- Carries the rear of a truck's thin body shell and locates it. The owner lifts the shell off by hand.
- Datum: the truck's centreline, and the lower screw row of the rear shock tower, a 3 mm upright plate.
- Tower: 3.2 mm holes for M3 screws at 13 mm to each side on the datum height, and at 24 mm to each side, 13 mm up.
- Shell: 0.9 mm thick, with a 5.5 mm hole 56.5 mm to each side. Its underside is 33.1 mm up, and the holes lie 5 mm behind the tower's rear face.
- A clip of 1.2 mm wire lies across the truck over each hole and rests on the shell.
- Keep clear: an 8 mm shock pivot, 42 mm to each side and 14 mm up, runs back from the tower.
- Load: rolling over puts about 80 N down on each shell seat.
- 20,000 pieces a year; mud and water.

One piece spans both shell holes, so their spacing is set by the mould and not by assembly. I use glass-filled nylon, injection moulded.

Four bosses, 9 mm long, meet the tower and take thread-forming screws. From the upper pair the bar climbs before it runs outward. Its lower edge then passes 1.5 mm above the shock pivots.

The outer arms are two ribs, 7 mm deep fore and aft, joined by a thin web and 9 mm high together. At the knee, 20.5 mm from the post, 80 N gives about 18 MPa. The upper rib runs right across and ties the two sides.

Each post is 5 mm thick, with a 9.2 mm collar on which the shell rests. A rounded tip leads the shell's hole on. The 1.5 mm clip holes run across the truck, square to the mould's opening direction, so a slide on each side forms them.

The part in CadQuery (millimetres):

```python
"""Rear body mount.

x runs sideways from the truck's centreline, y up and z forward.
The lower screw row is at y = 130, and the tower's rear face at z = 5.
"""

import math
import cadquery as cq

WHEELBASE = 330
DRAFT = 1
PILOT = 2.5
CLIP_HOLE = 1.5
PLATE = 3
TOWER_X = 1
MOUNT_SCREWS = [(13, 130), (24, 143)]
CLIP_WIRE = 1.2
PAD = (19.5, 12, 4.9)

SKIN = 0.9
WELL_Z = 168
POSTS, POST_SEATS, POST_Y, POST_D = (-142, 169), (WELL_Z, 164), 56.5, 5  # front and rear body posts: place along the truck from the middle of the wheelbase, and the height of the shell's top there
MOUNT_REACH = (POSTS[0] + WHEELBASE / 2 - TOWER_X - PLATE, POSTS[1] - WHEELBASE / 2 + TOWER_X)
CLIP_Z = (POST_SEATS[0] + PAD[2] + CLIP_WIRE / 2, POST_SEATS[1] + CLIP_WIRE / 2)
POST_HOLES = [z + (CLIP_HOLE - CLIP_WIRE) / 2 for z in CLIP_Z]
reach = MOUNT_REACH[1]
seat = POST_SEATS[1] - SKIN
clip = POST_HOLES[1]

(low, high), knee, tie = MOUNT_SCREWS, (36, 151.5), 157
side = 3.5
post_r, top, round_r = POST_D / 2, clip + 3.6, 1.2

# body post, with the collar that the shell sits on
body = (
    cq.Workplane("XY", origin=(POST_Y, 0, 0))
    .moveTo(0, knee[1] - 1)
    .lineTo(2.8, knee[1] - 1)
    .lineTo(2.8, seat - 1.6)
    .lineTo(4.6, seat - 1.6)
    .lineTo(4.6, seat)
    .lineTo(post_r, seat)
    .lineTo(post_r, top - round_r)
    .tangentArcPoint((post_r - round_r, top), relative=False)
    .lineTo(0, top)
    .close()
    .revolve(360, (0, 0, 0), (0, 1, 0))
)

# rib from the middle past the screws to the post, drafted both ways from z = 0
path = [(0, low[1]), low, high, knee, (POST_Y, knee[1])]
for a, b in zip(path, path[1:]):
    along = cq.Plane(origin=(a[0], a[1], 0), xDir=(b[0] - a[0], b[1] - a[1], 0), normal=(0, 0, 1))
    body = body.union(
        cq.Workplane(along)
        .rect(math.dist(a, b), 4, centered=(False, True))
        .extrude(side, both=True, taper=DRAFT)
    )
body = body.union(
    cq.Workplane("XY").pushPoints(path).circle(4.6 / 2).extrude(side, both=True, taper=DRAFT)
)

# tie bar
body = body.union(
    cq.Workplane("XY")
    .moveTo(-1, tie - 1.5)
    .lineTo(POST_Y, tie - 1.5)
    .lineTo(POST_Y, tie + 1.5)
    .lineTo(-1, tie + 1.5)
    .close()
    .extrude(side, both=True, taper=DRAFT)
)

# thin web between the rib and the tie bar, in two overlapping panels
web_x = (high[0] + knee[0]) / 2
for panel in (
    [high, knee, (knee[0], tie), (high[0], tie)],
    [(web_x, knee[1]), (POST_Y, knee[1]), (POST_Y, tie), (web_x, tie)],
):
    body = body.union(
        cq.Workplane("XY").polyline(panel).close().extrude(side / 3, both=True, taper=DRAFT)
    )

# screw bosses
for z in (reach, -4):
    body = body.union(
        cq.Workplane("XY").pushPoints(MOUNT_SCREWS).circle(7.6 / 2).extrude(z, taper=DRAFT)
    )

# cored for thread-forming screws that enter at z = reach
body = body.cut(
    cq.Workplane("XY", origin=(0, 0, reach))
    .pushPoints(MOUNT_SCREWS)
    .circle((PILOT + 0.08) / 2)
    .extrude(-9, taper=0.55)
)

# body clip hole
body = body.cut(
    cq.Workplane("YZ", origin=(POST_Y - 3, 0, 0))
    .center(clip, 0)
    .circle(CLIP_HOLE / 2)
    .extrude(6)
)

result = body.union(body.mirror("YZ"))
```
